This frame joins the body of a pool robot to its side cover, above the track, and holds a block of buoyancy foam. Distances out are from the robot's middle plane, and points are (along, height above floor) in mm: the body's posts end 175 out and take 4.2 mm screws at (±40, 195), (±98, 170) and (±79.5, 157), while 3.5 mm screws come through the cover at (0, 205.5), (±80, 188.5), (±143.5, 141.5) and (±60, 142). The cover seats 7 mm behind a crowned face of 377 mm radius, whose crest is 229 out at height 65; the outline above follows the body's arch, of 197 mm radius about height 15, and the track's lugs reach height 119. It helps to hold a cover that takes 100 N at an axle's end. Sun and chlorinated water act on it, and 12,000 a year must fit left or right.

The foam wants room and the cover wants a continuous rim, so the frame is a shallow cup that opens outward. I mould it in ASA, for the sun, and part it at the rim, so it needs no slides.

A 3 mm web lies on the body's posts and takes their screws. The wall, 2.4 mm thick, follows the arch, and a floor at height 126 closes the cup over the track, 7 mm above its lugs. The rim is cut to the cover's crown, so the frame is about 17 mm deep at the top and 42 mm at the floor.

Five of the seven cover bosses merge with the wall, which props them. The two at height 142 stand free, and the foam grips them. All are cored from behind, so that they don't leave thick lumps that sink. The shape is the same left and right of its middle, and one mould serves both sides.

The part in build123d (millimetres):

```python
"""Side frame."""

import math
from functools import cache
from build123d import *

DRAFT, FINE_DRAFT = 1, 0.6  # degrees
WALL = 3
CORNER_R = 1.5
ROOT_R = 1
PILOT = {2.9: 2.4, 3.5: 2.95, 4.2: 3.5}  # mouths of the cored holes for tapping screws
CLEAR = {2.9: 3.3, 3: 3.4, 3.5: 4, 4: 4.4, 4.2: 4.7, 5: 5.5}
ARCH_R, ARCH_Z = 197, 15
SHOULDER_Y, SHOULDER_Z, SHOULDER_R = 152.5, 140, 6
SKIRT_SLOPE = 0.6
BODY_Y = 110
SHELL_X, BODY_X, EAVE_Z = 175, 162, 126
ARCH_SCREWS = [(40, 195), (98, 170)]
CROWN_X, CROWN_Z, CROWN_R, CROWN_LOW_R = 229, 65, 377, 95
COVER_RIM = 7
RIM_SCREWS = [(0, 205.5), (80, 188.5), (143.5, 141.5), (60, 142)]
WELL_SCREW = (79.5, 157)
FRAME_WEB = 3
FRAME_WALL = 2.4
RIM_BOSS_D, FRAME_BOSS_D = 7.4, 8.4
ROLLER_Y, ROLLER_R = 169, 50
LOW = (Align.CENTER, Align.CENTER, Align.MIN)


def lean(depth, angle=DRAFT):
    """How far a drafted face leans over that depth."""
    return abs(depth) * math.tan(math.radians(angle))


def pairs(points):
    """The points with their mirror images in x."""
    return [(side * x, y) for x, y in points for side in ((1, -1) if x else (1,))]


def pegs(places, d, root, tip, mode=Mode.ADD, on=(Plane.XY,), draft=FINE_DRAFT):
    """Bosses or cored holes along z of the planes: d across at the tip, wider by the draft at the root."""
    turn = (0, 0, 0) if tip > root else (180, 0, 0)
    with Locations(*[plane.location * Location((x, y, root), turn) for plane in on for x, y in places]):
        if draft:
            Cone(d / 2 + lean(tip - root, draft), d / 2, abs(tip - root), align=LOW, mode=mode)
        else:
            Cylinder(d / 2, abs(tip - root), align=LOW, mode=mode)


def holes(places, d, mouth, end, on=(Plane.XY,), draft=0):
    pegs(places, d, mouth, end, Mode.SUBTRACT, on, draft)


def pilots(places, screw, mouth, end, on=(Plane.XY,)):
    """Cored holes in which tapping screws form their thread."""
    holes(places, PILOT[screw] - 2 * lean(end - mouth, FINE_DRAFT), mouth, end, on, FINE_DRAFT)


def rise(sketch, root, tip, mode=Mode.ADD, on=Plane.XY, draft=DRAFT):
    """Extrudes a flat sketch from root to tip along z of the plane; it narrows by the draft."""
    way = on.z_dir * (1 if tip > root else -1)
    faces = [on.offset(root) * face for face in sketch.faces()]
    extrude([face if face.normal_at().dot(way) > 0 else -face for face in faces], amount=abs(tip - root), taper=draft, mode=mode)


def pocket(sketch, mouth, floor, radius, draft=DRAFT, on=Plane.XY, mode=Mode.SUBTRACT):
    """Cores out the faces of a sketch along z of the plane, with that radius all round their floors."""
    with BuildPart(mode=Mode.PRIVATE) as room:
        rise(sketch, mouth, floor, draft=draft)
        fillet(room.edges().group_by(Axis.Z)[-1 if floor > mouth else 0], radius)
    add(on * room.part, mode=mode)


def polygon(*points):
    return Face(Wire.make_polygon(points))


def skirt_y(z, inset=0):
    return SHOULDER_Y - SKIRT_SLOPE * (SHOULDER_Z - z) - inset * math.hypot(1, SKIRT_SLOPE)


SKIRT_LOW = SHOULDER_Z - (SHOULDER_Y - BODY_Y) / SKIRT_SLOPE


@cache
def arch(inset=0, low=SKIRT_LOW):
    """The arch with its sloping skirts, down to low."""
    high = ARCH_Z + ARCH_R + WALL
    with BuildSketch() as sketch:
        add(polygon((-skirt_y(low, inset), low), (skirt_y(low, inset), low), (skirt_y(high, inset), high), (-skirt_y(high, inset), high)))
        with Locations((0, ARCH_Z)):
            Circle(ARCH_R - inset, mode=Mode.INTERSECT)
        fillet(sketch.vertices().group_by(Axis.Y)[-1], max(SHOULDER_R - inset, 1))
    return sketch.sketch


def crown(y):
    """How far out the cover's face lies at that height."""
    r = CROWN_R if y > CROWN_Z else CROWN_LOW_R
    return CROWN_X - r + math.sqrt(r * r - (y - CROWN_Z) ** 2)


@cache
def crown_block(inset=0):
    """All that lies behind the cover's face, less inset."""
    low, high = 12, ARCH_Z + ARCH_R + 8
    with BuildPart() as block:
        with BuildSketch(Plane.YZ):
            with BuildLine():
                first, peak, last = [(y, crown(y) - inset) for y in (low, CROWN_Z, high)]
                RadiusArc(first, peak, CROWN_LOW_R)
                RadiusArc(peak, last, CROWN_R)
                Polyline(last, (high, BODY_X), (low, BODY_X), first)
            make_face()
        extrude(amount=ROLLER_Y + ROLLER_R, both=True)
    return block.part


def rim_head(y):
    return crown(y) - 4.2


def frame_inside():
    """The frame's room at its rim: a floor closes it over the track, and the rim's bosses are joined to its wall"""
    with BuildSketch() as room:
        add(arch(FRAME_WALL - 0.2 + CORNER_R, EAVE_Z + FRAME_WALL + CORNER_R))
        with Locations(pairs(RIM_SCREWS[:-1])):
            Circle(RIM_BOSS_D / 2 + CORNER_R, mode=Mode.SUBTRACT)
        offset(amount=CORNER_R)
    return room.sketch


FLOAT_PEGS = pairs(RIM_SCREWS[-1:])

top = SHELL_X + FRAME_WEB
with BuildPart() as frame:
    rise(arch(-0.2, EAVE_Z), CROWN_X, SHELL_X, draft=FINE_DRAFT)
    pocket(frame_inside(), CROWN_X, top, 0.9, FINE_DRAFT)
    pegs(FLOAT_PEGS, FRAME_BOSS_D + 0.2, top - 1, CROWN_X - 10)
    fillet(frame.edges(Select.NEW), ROOT_R)
    add(crown_block(COVER_RIM), mode=Mode.INTERSECT)
    for x, y in RIM_SCREWS:
        pilots(pairs([(x, y)]), 3.5, crown(y) - COVER_RIM + 2, rim_head(y) - 14)
        holes(pairs([(x, y)]), 4, SHELL_X, rim_head(y) - 16, draft=FINE_DRAFT)  # cored from behind
    holes(pairs(ARCH_SCREWS + [WELL_SCREW]), CLEAR[4.2], top, SHELL_X)

result = frame.part
```
